- A soft cap for the end of a prosthetic thumb's metal bone, so that the pinch has some give and the bone doesn't cut through the skin over it.
- The bone's end is a flat bar, 6.35 mm thick and 5 mm high. It is straight for 12.8 mm and ends in a 2.5 mm radius, seen from the side.
- The fingers press on the 6.35 mm wide edge, normally with up to 89 N. Somebody who forces the thumb open alone presses there with up to 300 N.
- A moulded soft hand is pulled over it, so it must be smooth, at most 12 mm across, and reach no more than 4 mm beyond the bone's tip.
- It must stay on while that hand is pulled off for service.
- Forty a year.

Silicone is soft, stays so, and can be pressed over a pin in a simple mould, which suits forty pieces.

Outside, the cap is a cylinder of 10.4 mm with a well-rounded end, so the soft hand slides over it. Inside, the pocket copies the bar exactly, 6.35 x 5 mm with a round bottom, and the flat sides stop it from turning. It covers the last 9 mm of the straight part as well as the round end, and is glued on with silicone adhesive, the bone degreased first; most other glues don't hold on silicone, and the cap would come off with the soft hand.

The rubber is thickest where the pinch acts: 2.7 mm over the loaded edges and at the tip, against 2 mm on the flat sides. At the pocket's corners 1.2 mm remains. The 89 N of a pinch, spread over 6.35 x 9 mm, press with 1.6 MPa. 300 N make 5.2 MPa and squash the rubber against the bone; whether it survives that is to be tested.

The model, in build123d:

```python
"""Thumb pad."""

from build123d import *

THUMB = 6.35
THUMB_BONE = [(-73, -21, 6.5), (-86, -28.5, 6), (-113, -39.7, 2.5), (-125.5, -42.3, 2.5)]
THUMB_PAD = (10.4, 9)
UP = (Align.CENTER, Align.CENTER, Align.MIN)
size = THUMB_PAD
thick = THUMB
half = THUMB_BONE[-1][2]

d, length = size
with BuildPart() as part:
    Cylinder(d / 2, length + d / 2, align=UP)
    fillet(part.edges().sort_by(Axis.Z)[-1], d / 2 - 0.6)
    with BuildSketch():
        Rectangle(2 * half, thick)
    extrude(amount=length, mode=Mode.SUBTRACT)
    with Locations((0, 0, length)):
        Cylinder(half, thick, rotation=(90, 0, 0), mode=Mode.SUBTRACT)

result = part.part
```
